The short-circuit trip of a 40 A breaker needs an iron return path beside its coil, which makes 770 ampere-turns at 280 A; the pull on the swinging armature must still rise between 200 and 400 A. From the armature's axis, the part lies against a copper strip, 6 high, whose flat face is 8.2 to the side and runs from 2.7 behind the axis to 18.7 in front; on the other side the 13 mm coil leaves 1.45 of room from 4.6 to 13 in front, and a case rib 3 high, which takes the magnet's pull, leaves 1.3. The part stands on the case floor, and behind the axis the coil's tail crosses over it, 12.25 above that floor. The part carries the fixed pole, whose 4.5 × 5 foot sits on its coil side from 13.8 to 18.3 in front, and must lead the flux back towards the armature's hub, which reaches 2.6 from the axis; we need 2,000,000 a year, for a warm case 15 deep inside.

Space beside the coil sets the thickness: 1.2 mm steel leaves 0.1 to the rib and 0.25 to the coil. Since it can't be thicker, the iron section comes from height. The strip is 11 high, and 12.5 beside the coil, which gives 15 mm² there.

Soft DC01 steel carries flux well and can be stamped and bent from strip in one progressive tool. It is coppered, which protects it and helps the silver braze to flow at the copper strip and the pole.

The shape is an L. The long leg, 22.8 overall, lies flat on the copper strip and reaches past the pole's foot. The short leg turns towards the armature's hub but stops 4 to the side of its axis, leaving about 1.9 of air to the hub. That gap makes the iron saturate later, so the pull can go on rising towards 400 A. A foot that touched the hub would saturate it sooner.

The inner bend radius is 1, close to the thickness.

The part in CadQuery (millimetres):

```python
"""Yoke. The armature's axis stands at ARMATURE, not at the origin; +Y is in front of it, and z = 0 is the edge on the case floor."""

import cadquery as cq

ARMATURE = (-38, -20.3)
YOKE_T = 1.2
YOKE_X, YOKE_W, YOKE_BACK, YOKE_EAR = -30.4, 11, (-18, -5.5), 1.5
YOKE_FOOT, YOKE_TOE = ARMATURE[1] - 3.5, -34  # the foot ends short of the armature's hub, so that the iron saturates late
YOKE_END, YOKE_BEND = -1.6, 1.6

half = YOKE_T / 2

band = (
    cq.Workplane("XY")
    .moveTo(YOKE_X + half, YOKE_END)
    .lineTo(YOKE_X + half, YOKE_FOOT + YOKE_BEND)
    .tangentArcPoint((YOKE_X - YOKE_BEND, YOKE_FOOT - half), relative=False)
    .lineTo(YOKE_TOE, YOKE_FOOT - half)
    .lineTo(YOKE_TOE, YOKE_FOOT + half)
    .lineTo(YOKE_X - YOKE_BEND, YOKE_FOOT + half)
    .tangentArcPoint((YOKE_X - half, YOKE_FOOT + YOKE_BEND), relative=False)
    .lineTo(YOKE_X - half, YOKE_END)
    .close()
    .extrude(YOKE_W)
)

ear = (
    cq.Workplane("XY", origin=(YOKE_X, sum(YOKE_BACK) / 2, YOKE_W))
    .rect(YOKE_T, YOKE_BACK[1] - YOKE_BACK[0])
    .extrude(YOKE_EAR)
)

result = band.union(ear, clean=False)
```
